Needed: 600 a year of a bracket that ties a relief chain to the arm of a mower's push frame. Two of them, one on each side of the arm, hold the chain's pin between them.

The datum is the pin's centre:
- Arm: steel box, 30 wide and 40 high, its top 14 mm below the pin. It runs straight to the rear, and kinks 17 mm ahead of the pin.
- Pin: shoulder screw with an 8 mm shoulder, 40 mm long, through both brackets
- Chain: 21 mm wide, between the brackets
- Pull: up to 300 N in the chain, to the rear and rising 27 to 34° from the arm, swinging through that range as the deck moves

The place is open to rain, mud and branches.

The load is small, 150 N for each lug, so the pin and the weld set the shape. The lug is laser-cut from 4.76 mm S235. Two of them and the 30 mm arm make 39.5 mm, which a 40 mm shoulder spans with half a millimetre of play, so tightening the nut doesn't squeeze the lugs.

The lug laps 30 mm down the arm's side. It runs 40 mm behind the pin, where the chain pulls, but only 11 mm ahead of it, clear of the kink. Its top slopes down to the rear, and all corners are rounded, so that branches slide off. The 8.4 mm hole is cut with the outline; the screw doesn't turn fast enough to need a bush. It is welded on and powder-coated with the frame.

The part in OpenSCAD (millimetres):

```openscad
// Chain lug.

$fn = 96;

T5 = 4.76;
PIVOT_PLAY = 0.4;
ARM_Z = 256;
CHAIN_AT = [-470, 290];
CHAIN_PIN = 8;
eps = 0.01;

function unit(v) = v / norm(v);

// Centre of the arc of radius r that rounds corner p between its neighbours a and b.
function arc_centre(a, p, b, r) =
    let (u = unit(a - p), v = unit(b - p))
    p + r * (u + v) / abs(cross(u, v));

// A flat convex shape through corners [x, y, radius].
module outline(corners) {
    n = len(corners);
    points = [for (c = corners) [c[0], c[1]]];
    hull()
        for (i = [0 : n - 1])
            translate(arc_centre(points[(i + n - 1) % n], points[i],
                                 points[(i + 1) % n], corners[i][2]))
                circle(r = corners[i][2]);
}

foot = ARM_Z - CHAIN_AT[1] - 10;

module lug() {
    difference() {
        linear_extrude(T5)
            outline([[-11, foot, 5], [40, foot, 5], [40, -16, 5], [9, 13, 9], [-11, 13, 9]]);
        translate([0, 0, -eps])
            cylinder(d = CHAIN_PIN + PIVOT_PLAY, h = T5 + 2 * eps);
    }
}

lug();
```
